An optical sensor looks forward from a machine's upright bulkhead to detect wafers on a passing lift, and needs a mount on the bulkhead's front face. The sensor is an M12 × 1 barrel, 45 mm long, whose face should stand 13 mm in front of the bulkhead; it passes back through a 12.5 mm hole in the 8 mm plate, and a nut locks it from behind. Measured from the sensor's axis, the plate has M3 threads 13.5 mm to the left and right, and ends at a seam 11 mm below; the lift passes 70 mm in front of the plate. The mount stands in Class 1 air, is wiped by hand with dilute isopropanol and may be pushed with 20 N, and 60 are needed a year.

The mount has to grip a threaded barrel firmly and stay easy to wipe. I mill it from 6061 aluminium as a small block, 38 × 20 mm and 12 mm deep, and anodise it black with the thread masked.

The depth gives the sensor 12 mm of thread and leaves its face 1 mm proud of the block. The nut behind the bulkhead then pulls the thread tight, so that the sensor keeps its setting.

Half the height is 10 mm, which keeps the block 1 mm above the seam and wholly on one plate. The width follows from the M3 screws: it leaves 2.25 mm of metal outside their 6.5 mm counterbores, and 4.25 mm stands between these and the M12 thread. The heads sink 0.5 mm below the face.

A push of 20 N upward or downward at the sensor's face tips the block with 20 × 13 = 260 N mm. Over half its height that is 26 N, shared by two screws. Its corners are rounded to 2 mm.

CAD program (build123d, mm):

```python
"""Sensor block."""

from build123d import *

FRONT = (0, -1, 0)
REAR = (0, 1, 0)
SIDES = (-1, 1)
BELOW = (Align.CENTER, Align.CENTER, Align.MAX)
CLEAR = {2: 2.4, 3: 3.4, 4: 4.5, 5: 5.5, 6: 6.6, 8: 9}
COUNTERBORE = {3: 6.5, 4: 8, 5: 10, 6: 11}
SUNK = {m: m + 0.5 for m in COUNTERBORE}
SENSOR_BLOCK = (38, 12, 20)
SENSOR_SCREW_X = 13.5
LIFT_SENSOR_D = 12


def on(way, points):
    """Places on a face that looks along way."""
    return [Plane(origin=point, z_dir=way).location for point in points]


def bored(places, d, depth):
    with Locations(*places):
        Cylinder(d / 2, depth, align=BELOW, mode=Mode.SUBTRACT)


def counterbored(places, m, depth):
    bored(places, CLEAR[m], depth)
    bored(places, COUNTERBORE[m], SUNK[m])


wide, deep, high = SENSOR_BLOCK
with BuildPart() as block:
    with BuildSketch(Plane.XZ):
        RectangleRounded(wide, high, 2)
    extrude(amount=deep)
    bored(on(REAR, [(0, 0)]), LIFT_SENSOR_D, deep)
    counterbored(on(FRONT, [(s * SENSOR_SCREW_X, -deep) for s in SIDES]), 3, deep)

result = block.part
```
